Both ends of a fan motor's stator stack need a part that keeps the coils off the steel and in their place while a needle winds them, which makes 6,000 a year for 3,000 motors. Measured from the motor's axis and the stack's end face, the stack has twelve teeth 7 mm wide on a yoke of 31 mm radius, with tooth heads from 53 to 56 mm radius and slot mouths of 3.5 mm; epoxy up to 0.25 mm thick covers the slot walls; the coils fill 32 to 51 mm radius and their heads stand 11 mm high; magnets turn at 56.9 mm radius, and a fixed tube of 52 mm diameter stands in the middle. The winding carries up to 566 V and is switched off at 150 °C.

Wire under tension has to be carried round each tooth's end without touching steel. The insulator repeats the stack's outline as a floor 1.5 mm thick, with the same twelve 7 mm arms and 3.5 mm mouths. A round wall inside the coils and a lip on each tooth head, both 10 mm high, hold the coil heads away from the tube and the magnets. The lips are 20 mm wide and leave at least 7 mm between them for the needle.

Skirts 0.9 mm thick reach 3 mm into the slot roots and locate the part. They have 0.3 mm of play, of which the epoxy takes 0.25. The outside is 111 mm, 1.4 mm clear of the magnets, and the 54 mm bore clears the tube by 1 mm.

Glass-filled PA6 of grade V0 stays stiff in the heat and resists flame. Injection moulding suits the thin walls and the number; the mould parts on the face against the stack, and lips and skirts have draft of 1° and 0.5°.

The model, in CadQuery:

```python
"""Insulator."""

import cadquery as cq

SLOTS = 12
STACK_R = 56
YOKE_R, SHOE_R, TOOTH_W, SLOT_MOUTH = 31, 53, 7, 3.5
INSULATOR_T = 1.5
INSULATOR_H = 10
INSULATOR_BORE = 54
COIL_OUT = 51
SKIRT_R, SKIRT_H, SKIRT_PLAY = YOKE_R + 1.2, 3, 0.3  # the stack's epoxy takes 0.25 of the play


def turned(profile):
    """A body of revolution from corners (r, z)."""
    return cq.Workplane("XZ").polyline(profile).close().revolve(360, (0, 0, 0), (0, 1, 0))


def lamination(bore, outside_r, hub_r, height):
    mouths = (
        cq.Workplane("XY")
        .polarArray(SHOE_R, 180 / SLOTS, 360, SLOTS)
        .rect(10, SLOT_MOUTH)
        .extrude(height)
    )
    teeth = (
        cq.Workplane("XY")
        .polarArray((YOKE_R + SHOE_R) / 2, 0, 360, SLOTS)
        .rect(SHOE_R - YOKE_R + 2, TOOTH_W)
        .extrude(height)
    )
    hub = cq.Workplane("XY").circle(hub_r).extrude(height)
    return (
        cq.Workplane("XY")
        .circle(outside_r)
        .circle(SHOE_R)
        .extrude(height)
        .cut(mouths)
        .union(hub.union(teeth))
        .cut(cq.Workplane("XY").circle(bore / 2).extrude(height))
    )


plate = lamination(INSULATOR_BORE, STACK_R - 0.5, SKIRT_R, INSULATOR_T)
wall = turned([(YOKE_R - 2, 1), (YOKE_R - 0.3, 1), (YOKE_R - 0.5, INSULATOR_H), (YOKE_R - 1.8, INSULATOR_H)])

# lips that keep the coil heads off the rotor
lips = (
    cq.Workplane("XY")
    .polarArray(COIL_OUT + 1.5, 0, 360, SLOTS)
    .rect(1.8, 20)
    .extrude(INSULATOR_H, taper=1)
)

# skirts in the slots' roots locate it on the stack
skirts = (
    cq.Workplane("XY")
    .circle(SKIRT_R)
    .extrude(-SKIRT_H, taper=0.5)
    .cut(cq.Workplane("XY").circle(YOKE_R + SKIRT_PLAY).extrude(-SKIRT_H, taper=-0.5))
    .cut(
        cq.Workplane("XY")
        .polarArray(YOKE_R, 0, 360, SLOTS)
        .rect(4, TOOTH_W + 2 * SKIRT_PLAY)
        .extrude(-SKIRT_H, taper=-0.5)
    )
)

result = plate.union(wall).union(lips).union(skirts)
```
